The robot's nose is a 3 mm ABS cover weighing about 0.6 kg. At two places near its front it needs a fixing point inside, hidden from view; 400 pieces a year.

At these points the cover's inner face is level and lies 18 mm above the top of the chassis floor, a 6 mm steel plate with a 4.5 mm hole. An M4 x 12 screw comes up through that hole from below. The piece fills the height between floor and cover, and must not mark the painted-looking outside.

The cover comes off every time a technician needs the cameras behind it, so the thread has to last for years of that. The load is little more than the cover's own weight and a knock from a shoe.

To leave no mark outside, the boss is glued to the cover's inner face. ABS on ABS bonds well and moves with heat as the cover does. A length of 14 mm rod, faced at 18 mm, needs no tooling.

The screw enters by only 12 - 6 = 6 mm, and a thread cut in ABS would wear with repeated service. So a brass M4 insert, 5 mm outside and 8 mm long, is melted into the lower end; that also suits ABS.

The hole is 4.6 mm across and 13.5 mm deep to its drilled point. This leaves room under the insert for displaced plastic, and 4.5 mm of solid rod below the glued face. Around the insert the wall is 4.5 mm as well. In a hole just as wide as the insert, 5 mm, the knurl would find no plastic to melt into, and the insert would pull out or turn with the screw. At 4.6 mm the knurl bites 0.2 mm deep all round. The 14 mm end gives about 150 mm² of glue, ample for a 0.6 kg cover on several points.

The model, in CadQuery:

```python
"""Short boss."""

import cadquery as cq

NOSE_T = 3
LEDGE_Z = 77
BOSS_D = 14
INSERT_D, INSERT_HOLE_DEPTH = 5, 13.5
INSERT_HOLE_D = INSERT_D - 0.4  # the insert's knurl melts 0.2 into the wall all round
FLOOR_Z = 50
FLOOR_T = 6
FLOOR_TOP = FLOOR_Z + FLOOR_T


def boss_length(top):
    return top - NOSE_T - FLOOR_TOP


top = LEDGE_Z

r, hole = BOSS_D / 2, INSERT_HOLE_D / 2
boss = (
    cq.Workplane("XZ")
    .polyline([
        (hole, 0),
        (r, 0),
        (r, boss_length(top)),
        (0, boss_length(top)),
        (0, INSERT_HOLE_DEPTH),
        (hole, INSERT_HOLE_DEPTH - 0.6 * hole),
    ])
    .close()
    .revolve(360, (0, 0, 0), (0, 1, 0))
)

result = boss
```
